We need the piece by which a prosthetic foot hangs on the leg. Take the top of the foot's dome as zero.

Above it, a standard receiver grips four faces with set screws: 16.8 mm across at the top, 11.5 mm high, undercut by 15 degrees. Below it, an aluminium body offers an M20 x 1 hole with its floor 15 mm down. On the floor lies a shim ring of 12 mm bore, 18 mm outside and 0.5 mm thick, which comes in steps of 0.01 mm. Inside the ring the floor has a recess 12.2 mm wide and 3 mm deep.

The four faces must end up square to the foot. Each step brings 119 N m of bending, the standard's proof load 222 N m, and its twist test 50 N m. It lives in sweat, and nothing may work loose. Quantity: 800 a year.

The undercut faces, with the radius at their root, leave a neck about 12.3 mm square, its corners turned off at 16.1 mm. That gives 12.3³ / 6 = 310 mm³, less 3% for the corners, or 300 mm³. If it takes all the bending, 119 N m is 400 MPa, and the proof load 740. Soft stainless would yield and the set screws would dent it, so I use 420, quenched and tempered to 34 HRC. Even that is then near its yield, which a test must settle. The blank is turned and threaded, then the four faces are milled with a 2 mm radius at their root.

The boss is 14.5 mm long and bottoms on the shim, not on a shoulder. Changing the shim turns the faces square at full torque. At 120 N m the thread gives about 43 kN, and the ring stays pressed all round up to 43 kN × 3.25 mm = 140 N m. That covers a step but not the proof load, where the ring opens on one side.

A nib of 11.8 mm, 1.5 mm long, centres the shim and dips into the recess.

CAD program (FreeCAD, mm):

```python
"""Pyramid."""

import math

import FreeCAD as App
import Part
from FreeCAD import Vector

lead_in = 0.3
pyramid_top, pyramid_h, pyramid_angle, pyramid_fillet = 16.8, 11.5, 15, 2
pyramid_crown_d, pyramid_waist_d, pyramid_waist_z, pyramid_crown_r, pyramid_flare_r = 19.9, 15.4, 1.4, 2.5, 2.5
boss_d = 20
boss_thread = 12
boss_len = 14.5
boss_nose_d = 18.5
shim_bore = 12
nib_len = 1.5
nib_play = 0.2
nib_lead_in = 0.7


def rounded(*corners):
    """A polygon in the XZ plane through (x, z), or (x, z, r) where the corner has a radius."""
    points = [Vector(c[0], 0, c[1]) for c in corners]
    ends = []
    for i, c in enumerate(corners):
        p = points[i]
        if len(c) == 2:
            ends.append((p, None, p))
            continue
        r = c[2]
        a = (points[i - 1] - p).normalize()
        b = (points[(i + 1) % len(points)] - p).normalize()
        half = a.getAngle(b) / 2
        t = r / math.tan(half)
        middle = p + (a + b).normalize() * (r / math.sin(half) - r)
        ends.append((p + a * t, middle, p + b * t))
    edges = []
    for i, (start, middle, end) in enumerate(ends):
        edges.append(Part.LineSegment(ends[i - 1][2], start).toShape())
        if middle is not None:
            edges.append(Part.Arc(start, middle, end).toShape())
    return Part.Face(Part.Wire(edges))


def pyramid_section():
    """Half section of the turned blank; z = 0 is the top of the dome."""
    r, nose, nib, end = boss_d / 2, boss_nose_d / 2, (shim_bore - nib_play) / 2, -boss_len - nib_len
    return rounded((0, end), (nib - nib_lead_in, end), (nib, end + nib_lead_in), (nib, -boss_len), (nose - lead_in, -boss_len), (nose, lead_in - boss_len),
                   (nose, nose - r - boss_thread + 0.1), (r, 0.1 - boss_thread), (r, 0),
                   (pyramid_waist_d / 2, pyramid_waist_z, pyramid_flare_r), (pyramid_crown_d / 2, pyramid_h, pyramid_crown_r), (0, pyramid_h))


pyramid_face_len = 10.4
FACE_ROOT = (App.Placement(Vector(pyramid_top / 2, 0, pyramid_h), App.Rotation(Vector(0, 1, 0), pyramid_angle))
             * App.Placement(Vector(0, 0, -pyramid_face_len), App.Rotation()))


def make_pyramid():
    profile = rounded((0, 0, pyramid_fillet), (boss_d, 0), (boss_d, boss_d), (0, boss_d))
    notch = profile.translated(Vector(0, -boss_d, 0)).extrude(Vector(0, 2 * boss_d, 0))
    notch = notch.transformed(FACE_ROOT.toMatrix())
    pyramid = pyramid_section().revolve(Vector(0, 0, 0), Vector(0, 0, 1), 360)
    for i in range(4):
        pyramid = pyramid.cut(notch.rotated(Vector(0, 0, 0), Vector(0, 0, 1), 90 * i))
    return pyramid.removeSplitter()


result = make_pyramid()
Part.show(result)
```
